This plate is the floor of the boiler in an oil diffusion pump. Oil stands on it and heaters press on it from below. Heights are from the oil face; angles run anticlockwise from above, with the foreline at 0°.

- The skirt is bored 542.5 mm up to a shoulder at height 0, above which the bore is 539.8. It ends 82 mm lower.
- Vacuum above, 1 bar below, no leaks.
- 12 kW passes through; the plate reaches 240 °C under silicone oil.
- Six flat heaters lie against the underside, the first centred at 72°. Each has three M12 weld studs: one at radius 118 on its middle line, two at radius 212, 19.3° to either side. Heaters, cover and its screws need 64 mm of height inside the skirt.
- An M8 rod on the axis reaches 8 mm below the oil face and pulls up with 40 N.
- Three 8 x 16 mm spring pins at radius 249, at 90, 180 and 270°, stand 6 mm proud.
- 150 a year.

The plate must carry the atmosphere, pass heat and stay tight. I turn it from mild steel plate, which welds to the skirt and takes the welded studs. At 542.1 mm it enters the skirt with 0.2 mm a side, led by a 0.5 mm chamfer.

The atmosphere lifts it with 0.1 × π × 269.9² = 22.9 kN, against the shoulder. As a freely supported disc, 16 mm thick, it sees 1.24 × 0.1 × (269.9/16)² = 35 MPa at the centre. The rod's hole there roughly doubles that, which the steel still carries when hot.

All holes are blind, so none can leak. The rod's is threaded for 10 mm and drilled to 12, which leaves 4 mm of steel, or 2 under the drill's point; the pins' are 10 deep and leave 6, or 3.6 under the point. A 12 mm plate would be pierced. The heaters' height allows 82 − 64 = 18 mm at most.

The underside is plain, and is skimmed flat after the plate is welded in, but before the studs are welded on, so that the heaters touch all over.

The model, in FreeCAD:

```python
"""Boiler plate. z = 0 is the heaters' face; the oil face, the brief's height 0, is at z = 16."""

import FreeCAD as App
import Part
from FreeCAD import Vector
from math import cos, radians, sin

WELD_GAP = 0.2
EDGE = 0.5  # chamfer on turned rims
BOILER_T = 16
SEAT_D = 542.5
JET_T = 2
FOOT_R = 250
PIN_D = 8
PIN_DEEP = 10
PIN_AZ = (90, 180, 270)
ROD_D = 8
ROD_TAP = 10


def polar(az, r, z=0):
    return Vector(r * cos(radians(az)), r * sin(radians(az)), z)


PINS = [polar(az, FOOT_R - JET_T / 2, BOILER_T - PIN_DEEP) for az in PIN_AZ]

plate = Part.makeCylinder(SEAT_D / 2 - WELD_GAP, BOILER_T)
top_rim = [e for e in plate.Edges if e.BoundBox.ZMin > BOILER_T - 0.01]
plate = plate.makeChamfer(EDGE, top_rim)

plate = plate.cut(Part.makeCylinder(ROD_D / 2, ROD_TAP, Vector(0, 0, BOILER_T - ROD_TAP)))
plate = plate.cut(Part.makeCylinder(6.8 / 2, ROD_TAP + 2, Vector(0, 0, BOILER_T - ROD_TAP - 2)))
for pin in PINS:
    plate = plate.cut(Part.makeCylinder(PIN_D / 2, PIN_DEEP, pin))

result = plate
Part.show(result)
```
